We need the hob spindle for a gear hobbing machine, 120 a year. Customers bring Morse 5 arbors (44.399 mm, 129.5 mm deep), pulled up by an M20 drawbar from behind.

Distances are from the nose face:
- lip seal for 80 mm: 15 to 23 mm
- two 7012 bearings (60 x 95 x 18): 25 to 61 mm
- a loose spacer up to a third 7012: 150 to 168 mm
- driving gear: 168 to 200 mm, bore 55, keyway 16 wide

Bearings, spacer and gear must be held tight along the axis. The drawbar's head is 20 mm high, and a plug stands behind it at 237 mm.

The gear brings up to 240 N m and turns at up to 257 rpm. Of the 6 kN cutting force, about 3.5 kN reaches the spindle; an outer bearing takes the rest. The nose sees cutting oil and chips, and customers expect class 8 gears.

Gear accuracy depends on the arbor running true in the bearings, so socket and bearing seats belong in one piece and are ground. The diameters fall from the 80 mm nose to the rear, and bearings, spacer and gear slide on from behind against a 70 mm shoulder. One locknut on an M50x1.5 thread then clamps them together. The two rear seats end 0.5 mm early, so the clamping reaches their parts. Between the bearings the shaft is relieved to 59.5 mm, so the front pair passes easily.

The Morse 5 socket leaves a wall of 8.5 mm under the front bearing. Behind it a 22 mm bore takes the drawbar. At 213 mm overall, the drawbar's head clears the plug by 4 mm.

The key seat is 28 mm long and 6 mm deep: 240 / 0.0275 / (12 x 6) = 121 MPa. 42CrMo4 bears that, and it can be induction hardened at the nose, where the seal rubs and arbors are changed.

CAD program (FreeCAD, mm):

```python
"""Spindle, along z. Its nose face lies at z = 100 and its rear end at z = 313, so heights here are 100 more than distances from the nose face."""

import FreeCAD as App
import Part
from FreeCAD import Vector

X = Vector(1, 0, 0)
PRESS = 0.03
K6 = 0.012
ARBOR_D = 27
QUILL_Y = (115, 268)
NOSE_Y = 100
MT5_D, MT5_TAPER, MT5_L = 44.399, 0.0526, 129.5      # Morse 5 to DIN 228
HEAD_GEAR_Y = (270, 300)
QUILL_SEATS = (125, 143, QUILL_Y[1] - 18)
NOSE_D = 80
SOCKET_END_D = 38
SOCKET, SOCKET_L = [(MT5_D / 2, NOSE_Y), (SOCKET_END_D / 2, NOSE_Y + (MT5_D - SOCKET_END_D) / MT5_TAPER)], MT5_L + 6
SPINDLE_KEY = (55, sum(HEAD_GEAR_Y) / 2 - 1, 28)


def turned(profile):
    """A profile of (radius, z) corners revolved about z."""
    points = [Vector(r, 0, z) for r, z in profile]
    face = Part.Face(Part.makePolygon(points + points[:1]))
    return face.revolve(Vector(0, 0, 0), Vector(0, 0, 1), 360)


def steps(start, *rows, bore=0, edge=0.0):
    """The profile of a stepped shaft; each row is (where the step ends, its diameter). edge chamfers both ends."""
    side, z = [], start
    for end, d in rows:
        side += [(d / 2, z), (d / 2, end)]
        z = end
    if edge:
        (r0, _), (r1, _) = side[0], side[-1]
        side = [(r0 - edge, start), (r0, start + edge), *side[1:-1], (r1, z - edge), (r1 - edge, z)]
    return [(bore / 2, start), *side, (bore / 2, z)]


KEYS = {17: (5, 5, 3, 2.3), 22: (6, 6, 3.5, 2.8), 30: (8, 7, 4, 3.3), 38: (10, 8, 5, 3.3), 44: (12, 8, 5, 3.3), 50: (14, 9, 5.5, 3.8), 58: (16, 10, 6, 4.3)}


def key_size(d):
    if d == ARBOR_D:
        return 7, 7, 5, 2.8      # DIN 138, for cutters
    return KEYS[min(k for k in KEYS if round(d) <= k)]


def key_seat(d, middle, length):
    width, _, depth, _ = key_size(d)
    return key_face(width, length, d / 2 - depth, middle).extrude(X * (depth + 1))


def key_face(width, length, x=0.0, z=0.0):
    r = width / 2
    low, high = z - length / 2 + r, z + length / 2 - r
    a, b = Vector(x, r, low), Vector(x, r, high)
    c, d = Vector(x, -r, high), Vector(x, -r, low)
    sides = [
        Part.LineSegment(a, b),
        Part.Arc(b, Vector(x, 0, high + r), c),
        Part.LineSegment(c, d),
        Part.Arc(d, Vector(x, 0, low - r), a),
    ]
    return Part.Face(Part.Wire([s.toShape() for s in sides]))


front, rear, gear = QUILL_SEATS[1] + 18, QUILL_SEATS[2], HEAD_GEAR_Y[1]
part = turned(steps(NOSE_Y, (QUILL_SEATS[0] - 2, NOSE_D), (QUILL_SEATS[0], 70), (front, 60 + K6), (rear, 59.5), (QUILL_Y[1] - 0.5, 60 + K6), (gear - 0.5, 55 + PRESS), (gear + 2.5, 47.7), (gear + 13, 50), bore=22, edge=1))
part = part.cut(turned([(0, NOSE_Y), *SOCKET, (SOCKET_END_D / 2, NOSE_Y + SOCKET_L), (0, NOSE_Y + SOCKET_L)]))      # Morse 5 socket
part = part.cut(key_seat(*SPINDLE_KEY))

result = part
Part.show(result)
```
